Wheel rim for a toy formula car, four to a car, so 200,000 a year. It should look like a deep-dished racing wheel.

It is pressed onto a steel axle from its inner face, which is the datum. The axle is 1.2 mm wire (+0/-0.045) with a straight knurl that rises 0.05 mm a side. It must bottom 5 mm deep, because that sets the car's end float, and its end must stay covered for safety.

The tyre is a soft foam ring, 8 mm wide, with a 9.1 mm bore and 15.6 mm outside. It has to stay on by its own stretch, without glue. A hand can put 25 N on the wheel at the tyre's middle. Keep the rim under 11 mm wide. It must bear months of sun.

At 200,000 a year this is a multi-cavity injection moulding, in light-stabilised ABS.

The tyre sits on a 9.9 mm seat, which stretches its bore by 9%. A flange and a lip, both 10.3 mm across, keep it from walking off. That groove cannot draw along the axis, so two splits form it.

The hub's bore is 1.18 mm (±0.035) and exactly 5 mm deep. The plain wire, 1.155 to 1.2 mm, can be anything from 0.055 mm tight to 0.06 mm loose in it, so the knurl has to hold. Its crests, 1.255 to 1.3 mm across, bite 0.02 to 0.08 mm a side into the bore. The boss round it is 3.1 mm across, which leaves nearly 1 mm of wall, and it is solid beyond the hole, so the wire's end is covered. Its tip stays 1 mm inside the lip.

A deep cup gives the racing look and keeps the walls near 1 mm. Five spokes, 1 mm thick, tie the boss to the cup at its bottom. The whole rim is 8.9 mm wide.

CAD program (build123d, mm):

```python
"""Rim. A deep cup with a lip, spokes and a boss; axis along z, the closed inner face on z = 0."""

from math import radians, tan
from build123d import *

WALL = 1  # floor of the cup, and the spokes
DRAFT = 1
LEAN = tan(radians(DRAFT))
RIB_LEAN = 0.6 * LEAN  # inside of the cup; the spokes taper alike
LEAD_IN, ROOT_R = 0.3, 0.3
TYRE_W = 8
AXLE_D = 1.2
RIM_GRIP = 0.02
RIM_D, RIM_CUP, RIM_MOUTH, RIM_FLANGE, RIM_LIP = 10.3, 7.8, 8.5, 0.3, 0.6
RIM_SEAT = 9.9
RIM_W = RIM_FLANGE + TYRE_W + RIM_LIP
RIM_BOSS_D, RIM_BOSS_H, RIM_TIP_D, RIM_TIP_H = 3.1, 5.5, 1.6, 7.9
RIM_HOLE = 5  # the axle bottoms in it, which sets the end float
SPOKES, SPOKE_H = 5, 4.8
FRONT_VIEW = Plane.XZ  # sketches of x, z; its normal points to -y


def outline(plane, *runs):
    """A face on plane through runs of points: a list is a straight chain, a tuple a smooth curve."""
    with BuildSketch(plane) as face:
        with BuildLine():
            for run, following in zip(runs, runs[1:] + runs[:1]):
                if isinstance(run, tuple):
                    Spline(*run)
                elif len(run) > 1:
                    Polyline(*run)
                if run[-1] != following[0]:
                    Line(run[-1], following[0])
        make_face()
    return face.sketch


cup, seat, flange, boss, tip, grip = RIM_CUP / 2, RIM_SEAT / 2, RIM_D / 2, RIM_BOSS_D / 2, RIM_TIP_D / 2, (AXLE_D - RIM_GRIP) / 2
with BuildPart() as rim:
    outside = [(flange, 0), (flange, RIM_FLANGE), (seat, 2 * RIM_FLANGE), (seat, RIM_W - RIM_LIP), (flange, RIM_W - RIM_LIP), (flange, RIM_W)]
    inside = [(RIM_MOUTH / 2, RIM_W), (cup, RIM_W - 2 * RIM_LIP), (cup - RIM_W * RIB_LEAN, WALL)]
    hub = [(boss + RIM_BOSS_H * LEAN, WALL), (boss, RIM_BOSS_H), (tip + 0.1, RIM_BOSS_H + 0.8), (tip, RIM_TIP_H - LEAD_IN), (tip - LEAD_IN, RIM_TIP_H), (0, RIM_TIP_H)]
    hole = [(0, RIM_HOLE), (grip, RIM_HOLE), (grip, LEAD_IN), (grip + LEAD_IN, 0)]
    revolve(outline(FRONT_VIEW, outside + inside + hub + hole), Axis.Z)
    fillet(rim.edges().filter_by(GeomType.CIRCLE).filter_by_position(Axis.Z, WALL - 0.01, WALL + 0.01), ROOT_R)
    with BuildSketch(Plane.XY.offset(WALL)):
        with PolarLocations((boss + cup) / 2, SPOKES):
            Rectangle(cup - boss + 0.6, WALL)
    extrude(amount=SPOKE_H - WALL, taper=0.6 * DRAFT)

result = rim.part
```
